The shoulder motor of our robot is under a plastic cover whose far end has nothing to fix to. Design the piece that ties this end to the deck.

Coordinates are from the waist axis at floor level. The deck is at z 328 and has M6 threads at x −5, 85 and 205, all at y 211. The cover's end wall is 2.6 mm thick, with its inner face at y 235.4. It is flat from x −19 to 222 and has three M6 clearance holes at z 385, at the same x as the deck's threads. The cover's screws are driven from outside, with no access behind.

People lean on the cover; take 200 N inward at the holes. The cover comes off whenever the robot is slung. Quantity: 1,500 a year.

With no access behind the wall, the stay itself must carry the threads. That decides the thickness: 6 mm of S235 gives six turns of M6, enough for screws that come out often. Strength asks far less: 200 N at 57 mm bends the 236 mm wide section with 11,400 / (236 × 6² / 6) = 8 MPa.

The form is a plain angle, laser-cut and bent once, then drilled, tapped and zinc-plated. It runs from x −18 to 218, so it backs nearly all of the wall's flat part and stops before the rounded edges. The 36 mm foot takes the deck screws; the upright is 72 mm high and ends 15 mm above the cover's screws. One long piece also keeps the three threads in line, which three separate tabs would not.

The part in build123d (millimetres):

```python
"""Cover stay."""

import math
from typing import NamedTuple
from build123d import *

TOP, FRONT, SIDE = Plane.XY, Plane.YZ, Plane.XZ
LEAD = 0.5  # lead-in chamfers
PLUG_THREAD = 14  # at the mouth of a grease passage
PITCH = {3: 0.5, 4: 0.7, 5: 0.8, 6: 1.0, 8: 1.25, 10: 1.5, 12: 1.75, 16: 2.0}
CLEAR = {3: 3.4, 4: 4.5, 5: 5.5, 6: 6.6, 8: 9, 10: 11, 12: 13.5, 16: 18}
COUNTERBORE = {4: 8, 5: 10, 6: 11, 8: 15, 10: 18, 12: 20, 16: 26}


class Holes(NamedTuple):
    """Like holes that start at a level of a plane and run with (+1) or against (-1) its normal."""
    on: Plane
    level: float
    way: int
    points: list
    d: float
    depth: float
    kind: str = "plain"  # plain, tap, ream, jig (reamed to the cone of a twist drill), passage (drilled, its mouth tapped), sunk, bore (flat floor) or seat (flat floor, H7, lead-in)
    recess: tuple = ()  # diameter and height of a counterbore above the level
    pitch: float = 0
    run_out: float = 2  # pitches that the drill goes past the thread


class Facing(NamedTuple):
    """A machined flat: all that stands within `height` before the level goes, inside `corners` if they are given."""
    on: Plane
    level: float
    way: int
    corners: list = ()
    height: float = 8


def grid(us, vs):
    return [(u, v) for k, u in enumerate(us) for v in vs[::-1 if k % 2 else 1]]


def rect(u0, u1, v0, v1, r=0):
    return [(u0, v0, r), (u1, v0, r), (u1, v1, r), (u0, v1, r)]


def oblong(width, height, r=0, about=(0, 0)):
    return rect(about[0] - width / 2, about[0] + width / 2, about[1] - height / 2, about[1] + height / 2, r)


def square(size, r=0, about=(0, 0)):
    return oblong(size, size, r, about)


def tapped(on, level, way, points, size, depth, pitch=0, recess=(), **more):
    return Holes(on, level, way, points, size, depth, "tap", recess, pitch or PITCH[size], **more)


def cleared(on, level, way, points, size, depth, recess=0):
    return Holes(on, level, way, points, CLEAR[size], depth, "plain", (COUNTERBORE[size], recess) if recess else ())


DECK_PAD = 328
COVER_END = 238
COVER_WALL = 2.6
COVER_SCREWS = cleared(SIDE, -COVER_END, 1, grid([-5, 85, 205], [385]), 6, COVER_WALL)
STAY_SHEET, STAY_SPAN, STAY_FOOT, STAY_HEIGHT = 6, (-18, 218), 36, 72
STAY_SCREWS = cleared(TOP, DECK_PAD + STAY_SHEET, -1, grid([-5, 85, 205], [211]), 6, STAY_SHEET)


def outline(corners, on=TOP, level=0):
    """A closed wire through corners (u, v, radius)."""
    points, bends = [Vector(u, v, level) for u, v, _ in corners], []
    for k, (p, (_, _, r)) in enumerate(zip(points, corners)):
        a, b = (points[k - 1] - p).normalized(), (points[(k + 1) % len(points)] - p).normalized()
        half = math.acos(a.dot(b)) / 2
        bends.append((p + a * (r / math.tan(half)), p + (a + b).normalized() * (r / math.sin(half) - r), p + b * (r / math.tan(half))))
    edges = []
    for bend, following, corner in zip(bends, bends[1:] + bends[:1], corners):
        edges += [Edge.make_three_point_arc(*bend)] if corner[2] else []
        edges.append(Edge.make_line(bend[2], following[0]))
    return on * Wire(edges)


def prism(on, corners, start, end):
    return Solid.extrude(Face(outline(corners, on, start)), on.z_dir * (end - start))


def revolved(corners, on=TOP, at=(0, 0)):
    """A solid of revolution from corners (radius, level, corner radius)."""
    return on * (Pos(*at) * Solid.revolve(Face(outline([(*c, 0)[:3] for c in corners], SIDE)), 360, Axis.Z))


def mouths(holes):
    """The place of each hole's mouth, with z out of the hole."""
    return [holes.on.location * Pos(u, v, holes.level) * Rot(180 * (holes.way > 0), 0, 0) for u, v in holes.points]


def drilled_depth(holes):
    return holes.depth + {"tap": holes.run_out * holes.pitch, "ream": 1}.get(holes.kind, 0)


def hole_profile(holes):
    r, core = holes.d / 2, round(holes.d - holes.pitch, 1) / 2
    if holes.kind == "sunk":
        top = [(0, 0), (holes.recess[0] / 2, 0), (r, r - holes.recess[0] / 2)]
    elif holes.recess:
        top = [(0, holes.recess[1]), (holes.recess[0] / 2, holes.recess[1]), (holes.recess[0] / 2, 0), (r, 0)]
    else:
        top = [(0, 0), (r + LEAD, 0), (r, -LEAD)] if holes.kind == "seat" else [(0, 0), (r, 0)]
    if holes.kind == "jig":
        return top + [(r, -holes.depth), (0, -holes.depth - r * math.tan(math.radians(31)))]
    if holes.kind == "passage":
        return top + [(r, -PLUG_THREAD), (core, -PLUG_THREAD), (core, -holes.depth), (0, -holes.depth - core * math.tan(math.radians(31)))]
    if holes.kind in ("tap", "ream"):
        core, deep = core - 0.1 * (holes.kind == "ream"), drilled_depth(holes)
        return top + [(r, -holes.depth), (core, -holes.depth), (core, -deep), (0, -deep - core * math.tan(math.radians(20)))]
    return top + [(r, -holes.depth), (0, -holes.depth)]


def cut(*solids):
    for solid in solids:
        add(solid, mode=Mode.SUBTRACT)


def machine(*features):
    """Cuts flats and holes from the part being built."""
    flats = [prism(f.on, f.corners or square(2000), f.level, f.level - f.way * f.height) for f in features if isinstance(f, Facing)]
    holes = [place * revolved(hole_profile(f)) for f in features if isinstance(f, Holes) for place in mouths(f)]
    cut(*flats, *[holes] * bool(holes))


def angle_section(sheet, foot, height):
    """A bent angle with its heel at the origin, on an inside radius of one thickness."""
    return [(0, 0, 2 * sheet), (foot, 0, 0), (foot, sheet, 0), (sheet, sheet, sheet), (sheet, height, 0), (0, height, 0)]


STAY_TAPS = tapped(SIDE, COVER_WALL - COVER_END, 1, COVER_SCREWS.points, 6, STAY_SHEET + 2)

with BuildPart() as stay:
    add(prism(FRONT, [(COVER_END - COVER_WALL - u, DECK_PAD + v, r) for u, v, r in angle_section(STAY_SHEET, STAY_FOOT, STAY_HEIGHT)], *STAY_SPAN))
    machine(STAY_SCREWS, STAY_TAPS)

result = stay.part
```
